- Needed: 300 a year, to hold an upright gearbox on a robot's carriage and let a fitter set the mesh of its pinion with a rack.
- Datum: the shaft's axis; y points to the rack.
- Carriage: a pocket 78.2 mm in x by 120 mm in y, corners R8.5, 8 mm deep, with a 56 mm opening in its floor. Four M6 threads in the floor at x ±32, y ±48.
- Gearbox: its mounting face must lie 8 mm over the pocket's floor. Pilot 52 mm across and 5 mm high, four M5 threads on a 62 mm circle at 45 degrees, shaft collar 25 mm. Body 70 mm across; from 52 mm up it is 80 mm square.
- Adjustment: at least 1 mm each way in y.
- Load: 1,410 N along x at the pinion, 513 N away from the rack.
- The drive must come out from above.

The rack pushes the pinion away with 513 N, along the direction of adjustment. Four M6 screws at roughly 8 kN each hold about 3.8 kN by friction, so plain slots are enough, provided that a hardened washer, 12 mm across, lies under each head. A bare 10 mm head over a slot bears on only 25 mm², at some 330 N/mm², and would sink into 6061-T6, which yields at about 275; the washer brings this down to about 135 N/mm². The slots allow 1.5 mm each way. The same friction carries the 1,410 N along x; the pocket's sides, which the 78 mm wide flange fits with 0.2 mm of play, keep it square while it slides.

The slots lie outside the gearbox and its square upper part, so a key reaches the screws from above. The gearbox's own screws must come from below, where the flange lies on the pocket's floor; they are countersunk to stay flush.

The part is milled from 6061 plate, 8 mm thick as the mounting height demands. A 52 mm seat, 6 mm deep, centres the gearbox and leaves a 2 mm rim round a 36 mm hole for the shaft. The 116 mm length leaves room to slide in the pocket.

The model, in FreeCAD:

```python
"""X drive flange."""

import math
import FreeCAD as App
import Part
from FreeCAD import Vector

LEAD_IN = 0.5
GEAR_PILOT = 52
GEAR_CIRCLE = 62
HUB_WAY = 36
X_FLANGE, X_FLANGE_T, X_FLANGE_SCREWS = (78, 116), 8, (64, 96)
MESH_SLOT = 3
PZ = Vector(0, 0, 1)
NZ = Vector(0, 0, -1)
CLEARANCE = {5: 5.5, 6: 6.6}


def countersunk(m, at, way, depth):
    head = 2.25 * m
    hole = Part.makeCylinder(CLEARANCE[m] / 2, depth, at, way)
    return hole.fuse(Part.makeCone(head / 2, 0, head / 2, at, way))


def seat(d, depth, at, way):
    """A bore with its lead-in, from its mouth inward."""
    bore = Part.makeCylinder(d / 2, depth, at, way)
    return bore.fuse(Part.makeCone(d / 2 + LEAD_IN, d / 2, LEAD_IN, at, way))


def slot(x, y, length, d, depth):
    """A slot along y, with its length from centre to centre."""
    r = d / 2
    low, high = span(length, y)
    a, b = Vector(x + r, low, 0), Vector(x + r, high, 0)
    c, e = Vector(x - r, high, 0), Vector(x - r, low, 0)
    outline = Part.Wire([
        Part.LineSegment(a, b).toShape(),
        Part.Arc(b, Vector(x, high + r, 0), c).toShape(),
        Part.LineSegment(c, e).toShape(),
        Part.Arc(e, Vector(x, low - r, 0), a).toShape(),
    ])
    return Part.Face(outline).extrude(Vector(0, 0, depth))


def span(size, middle=0):
    return middle - size / 2, middle + size / 2


def square(size, u=0, v=0):
    return [(a, b) for a in span(size, u) for b in span(size, v)]


def bolt_circle(d, u=0, v=0):
    return square(d / math.sqrt(2), u, v)


X_FLANGE_BOLTS = [(x, y) for x in span(X_FLANGE_SCREWS[0]) for y in span(X_FLANGE_SCREWS[1])]
PILOT_DEPTH = 6

flange = Part.makeBox(X_FLANGE[0], X_FLANGE[1], X_FLANGE_T, Vector(-X_FLANGE[0] / 2, -X_FLANGE[1] / 2, 0))
corners = [e for e in flange.Edges if abs(e.CenterOfMass.z - X_FLANGE_T / 2) < 1e-6]
flange = flange.makeFillet(9, corners)

flange = flange.cut(Part.makeCylinder(HUB_WAY / 2, X_FLANGE_T))
for x, y in X_FLANGE_BOLTS:
    flange = flange.cut(slot(x, y, MESH_SLOT, CLEARANCE[6], X_FLANGE_T))
flange = flange.cut(seat(GEAR_PILOT, PILOT_DEPTH, Vector(0, 0, X_FLANGE_T), NZ))
for x, y in bolt_circle(GEAR_CIRCLE):
    flange = flange.cut(countersunk(5, Vector(x, y, 0), PZ, X_FLANGE_T))

result = flange.removeSplitter()
Part.show(result)
```
